Design the pivot for a small two-jaw clamp that holds a glass ball joint shut against gas pressure. Each jaw has a pair of ears 2 mm thick with 4.2 mm holes. The outer pair measures 38 mm over its outer faces, and the inner pair, centred between them, 33.4 mm. The jaws swing about 10° each time the joint is opened by hand. An overtightened clamp nut loads the pivot with 860 N, shared by the two sides. The pivot must not work its way out under vibration, and it meets fuel vapour, water and acetone. 400 are needed a year.

A headed pin through all four ears, kept in by an E-clip, is fitted from one side and can be taken out again. It is turned from 303 stainless steel, which cuts freely and resists the wash liquids, then tumbled and passivated.

The shank is 4 mm, for easy turning in 4.2 mm holes. Each side carries 430 N between ears whose middles are 2.3 mm apart. That bends the pin to 430 × 2.3 / 6.3 = 157 MPa, below the roughly 200 MPa at which this steel yields.

The 3.2 mm clip groove starts 38.2 mm under the head. That leaves 0.2 mm beyond the 38 mm ears and keeps the weak section outside the loaded length. The groove is 0.7 mm wide for a 0.6 mm clip, with 1.4 mm of shank left beyond it. The head is 6 mm across and 5 mm tall.

The part in build123d (millimetres):

```python
"""Clamp pin."""

import math
from collections import namedtuple
from build123d import *

Clip = namedtuple("Clip", "groove outside gap")
EAR_SPAN = 38
CLAMP_PIN_D = 4
CLAMP_PIN_HEAD_D = 6
CLAMP_PIN_HEAD = 5
CLAMP_CLIP = Clip(3.2, 7, 2.7)
CLIP_GROOVE_W = 0.7
CLIP_PLAY = 0.2
CLIP_LAND = 1.4


def turned(points):
    """Half section of a round piece from (radius, z); (r, z, rm, zm) is an arc through rm, zm."""
    with BuildSketch(Plane.XZ) as sketch:
        with BuildLine():
            for a, b in zip(points, points[1:] + points[:1]):
                ThreePointArc(a[:2], b[2:], b[:2]) if len(b) == 4 else Line(a[:2], b)
        make_face()
    return sketch.sketch


def band(d, z0, z1, first=0, last=0):
    """Outline of one diameter, with a chamfer at either end; those of a bore are negative."""
    r, way = d / 2, math.copysign(1, z1 - z0)
    return [(r - first, z0)] * bool(first) + [(r, z0 + way * abs(first)), (r, z1 - way * abs(last))] + [(r - last, z1)] * bool(last)


def to_axis(profile):
    return turned([(0, profile[0][1]), *profile, (0, profile[-1][1])])


d = CLAMP_PIN_D
grip = EAR_SPAN
head_d = CLAMP_PIN_HEAD_D
head = CLAMP_PIN_HEAD
clip = CLAMP_CLIP

near = -grip - CLIP_PLAY
far = near - CLIP_GROOVE_W
with BuildPart() as pin:
    revolve(to_axis([*band(head_d, head, 0, 0.5), *band(d, 0, near), *band(clip.groove, near, far), *band(d, far, far - CLIP_LAND, 0, 0.3)]), Axis.Z)

result = pin.part
```
